Two of these pieces hold the rear pin of an air cylinder under the arm of a door gripper; that makes 24 a year. Taking the pin's axis as datum, the arm's flat underside is 64 mm above it, and an upright flange, 65 mm behind it, reaches 35 mm below the arm. The cylinder's clevis has a 28 mm gap, must float 2 mm to each side, and its floor is 16 mm in front of the pin. The pin is 12 mm and turns in polymer bushes, 14 mm outside and 5 mm long, one in each piece. The cylinder pushes and pulls with up to 880 N in all, or 1.4 kN when the door is knocked, nearly along the arm, and swings by under 3 degrees. The air is humid, and no grease is allowed.

Half of 1.4 kN is 700 N for each hanger, which is little for a steel plate, so the bush and the surroundings set the sizes. A 5 mm plate of 304 is as thick as the bush is long and supports all of it. The pressure in the bush is 700 / (12 × 5) = 12 MPa.

The eye leaves 6 mm of metal below the seat, slightly more in front and nearly 11 mm behind. From there the front edge leans only slightly forward, because the clevis floor passes close to it. The rear edge runs back to the flange, where a 25 mm high heel is welded. With the 86 mm top edge on the arm, the push goes straight into the flange and doesn't peel the arm's thin wall.

The outline is laser-cut. The two seats are reamed in line after welding, since the pin must pass through both.

CAD program (OpenSCAD, mm):

```openscad
// Hanger.

$fn = 96;

arm_h = 50;
arm_end = -105;
arm_length = 335;
arm_root = arm_end - arm_length;
rear_pin = [-375, -89];
link_bush_d = 14;
link_bush_length = 5;
eps = 0.01;

// its heel stands on the flange
rise = -arm_h / 2 - rear_pin[1];
back = arm_root - rear_pin[0];

foot = [[-12, -13], [12, -13]];
heel = [[21, rise], [back, rise], [back, rise - 25]];

// A flat shape with the foot's corners rounded and the heel's left sharp.
module outline(r) {
    hull() {
        offset(r = r) offset(delta = -r) polygon(concat(foot, heel));
        polygon(heel);
    }
}

module hanger() {
    difference() {
        linear_extrude(link_bush_length) outline(11);
        translate([0, 0, -eps])
            cylinder(d = link_bush_d, h = link_bush_length + 2 * eps);
    }
}

hanger();
```
